- Tyre for a 1.6 kg robot car that steers by skidding on hard classroom floors. Datum: wheel's middle plane.
- Rolling radius 33 mm, set by the axle's height.
- Rim, alike on both sides: seat 25.1 in radius from 8.6 to 11.2, a ridge of 26.2 inboard of it and a lip of 26 outboard, ending at 12.6.
- Beside the wheel, fixed parts of the car begin 13.3 inboard of the middle plane. Ahead of and behind it the decks reach across that plane, and their nearest edge is 37.4 from the axle's axis.
- Load per wheel: 3.9 N down, up to 2.4 N sideways, 0.094 N m at stall. Floor friction of about 0.8 is wanted.
- Fitted by hand without glue, and replaceable.
- 80,000 a year, as cheap as possible.

The tyre has to grip, stretch over a rim and cost little, so it is moulded in TPE, which needs no curing. It is hollow, with a 2 mm carcass under the tread, which saves material over a solid ring.

Its beads are 24.55 mm in radius, 0.55 mm under the rim's seats. Stretched that much, they sit in the grooves and drive by friction. At stall they have to pass 0.094 / 0.025 = 3.8 N, which should be tested.

The hollow is 30.2 mm in radius at its widest, so the tyre stretches by 23% when it is stripped off its core, which soft TPE allows. No collapsing core is needed.

The tread has six rows of 30 blocks, 0.8 mm high, and the crown dips by 0.6 mm in the middle. Four slides form the blocks. At 25.6 mm wide, the tyre stays at least 0.5 mm clear of the car's fixed parts.

The part in build123d (millimetres):

```python
"""Tyre."""

from build123d import *

RUN = 0.2
TYRE_R = 33
TYRE_HALF = 12.8
TREAD_DEPTH, TREAD_DIP, TREAD_HALF, CARCASS = 0.8, 0.6, 11, 2
TREAD_BLOCKS, BLOCK_L = 30, 5.7
TREAD_ROWS = [(0.5, 3.5, 0.2, 1.2), (4.5, 7.5, 1.1, 0.3), (8.5, 12.4, 0.1, -1.1)]  # from, to across; lead at each
RIM_HALF = 12.6
LIP_R = 26
LIP_Z = 11.2
SEAT_R = 25.1
RIDGE_R = 26.2
RIDGE_Z = (7.4, 8.6)
TYRE_STRETCH = 0.55  # the beads are this much under their seats and snap into the rim's grooves


def outline(points):
    with BuildSketch() as sketch:
        with BuildLine():
            Polyline(*points, close=True)
        make_face()
    return sketch.sketch


def tyre_section(crown_r, shoulder, flank):
    """The solid inside a crown that dips at its middle, rounds over the shoulder and runs on down the flank's points."""
    with BuildPart() as solid:
        with BuildSketch(Plane.XZ):
            with BuildLine():
                ThreePointArc((crown_r, -shoulder), (crown_r - TREAD_DIP, 0), (crown_r, shoulder))
                for way in (1, -1):
                    RadiusArc((crown_r, way * shoulder), (flank[0][0], way * flank[0][1]), -way * (crown_r - flank[0][0]) * 1.05)
                    Polyline(*[(r, way * z) for r, z in flank], (0, way * flank[-1][1]))
                Line((0, -flank[-1][1]), (0, flank[-1][1]))
            make_face()
        revolve(axis=Axis.Z)
    return solid.part


def tyre_room():
    """The hollow of the tyre, with the beads' seats."""
    inner_r, bead_r = TYRE_R - TREAD_DEPTH - CARCASS, SEAT_R - TYRE_STRETCH
    return tyre_section(inner_r, RIDGE_Z[1], [(inner_r - 1.6, TYRE_HALF - 2.6), (RIDGE_R + 1.4, TYRE_HALF - 2.6), (RIDGE_R + RUN, RIDGE_Z[1]), (bead_r, RIDGE_Z[1]),
                                              (bead_r, LIP_Z), (LIP_R, LIP_Z), (LIP_R, RIM_HALF)])


groove_r = TYRE_R - TREAD_DEPTH
with BuildPart() as blocks:
    for start, stop, lead_a, lead_b in TREAD_ROWS:
        for way in (1, -1):
            corners = [(lead_a - BLOCK_L / 2, start), (lead_a + BLOCK_L / 2, start), (lead_b + BLOCK_L / 2, stop), (lead_b - BLOCK_L / 2, stop)]
            with BuildSketch(Plane.YZ.offset(groove_r - 1.6)) as block:
                add(outline([(way * along, way * across) for along, across in corners]))
                fillet(block.vertices(), 0.5)
            extrude(amount=4, dir=(1, 0, 0))
    add(tyre_section(TYRE_R, TREAD_HALF, [(TYRE_R - 1.4, TYRE_HALF - 0.5), (groove_r - 2, TYRE_HALF - 0.5)]), mode=Mode.INTERSECT)
with BuildPart() as tyre:
    add(tyre_section(groove_r, TREAD_HALF - 0.5, [(groove_r - 2.4, TYRE_HALF), (LIP_R + 1, TYRE_HALF), (LIP_R + 0.5, RIM_HALF)]))
    with PolarLocations(0, TREAD_BLOCKS, 90):
        add(blocks.part)
    add(tyre_room(), mode=Mode.SUBTRACT)

result = tyre.part
```
